Four of these hold a rocker's upper tray above its lower one; we need 4,000 a year.

Measure from the lower tray's top face. A 3.2 mm mat lies on it, and 80 mm high boxes must slide in on the mat with at least 8 mm to spare. Keep the upper tray low, since its load strains the drive. Both trays are 1.5 mm sheet with 4.2 mm holes. Users free the lower joint from beneath with bare hands and lift off the upper tray with the posts still on it, so the upper joint must stay tight.

With 7 kg on top, at full tilt and speed, the side force on the upper tray is about 60 N, reversing up to 80 times a minute. Buffer splashes and ethanol wipes are routine.

A length of 94 mm leaves 90.8 mm above the mat, 10.8 mm more than the box. I turn it from 6 mm 303 stainless bar, which cuts well, and passivate it against the buffer.

The lower end is an M4 stud, 17 mm long. It leaves 15.5 mm below the tray for a wing nut that fingers can start. The upper end is tapped M4, 11 mm deep, for a screw that stays put when the wing nuts come off.

Each post takes 15 N sideways. Held at both ends it bends with 15 x 94 / 2 = 0.7 N m, which is 41 MPa where the 6 mm bar is tapped. The M4 root alone would see about 230 MPa. The 6 mm shoulder therefore has to stay clamped on the tray, which depends on a firmly tightened wing nut and needs an endurance test.

The model, in OpenSCAD:

```openscad
// Post.

$fn = 96;

M4_TAP = 3.3;
EDGE = 0.5;
POST_D = 6;
POST_L = 94;
STUD_L = 17;
POST_THREAD = 4;
POST_TAP = 11;
eps = 0.01;

// Blind hole going down from z = 0, open at the top
module hole(r, depth) {
    translate([0, 0, -depth])
        cylinder(r = r, h = depth + eps);
}

module post() {
    difference() {
        // Post with the chamfered stud below it
        rotate_extrude()
            polygon([
                [0, -STUD_L],
                [POST_THREAD / 2 - EDGE, -STUD_L],
                [POST_THREAD / 2, -STUD_L + EDGE],
                [POST_THREAD / 2, 0],
                [POST_D / 2, 0],
                [POST_D / 2, POST_L],
                [0, POST_L]
            ]);

        translate([0, 0, POST_L]) {
            hole(POST_THREAD / 2, POST_TAP);
            hole(M4_TAP / 2, POST_TAP + 3);
        }
    }
}

post();
```
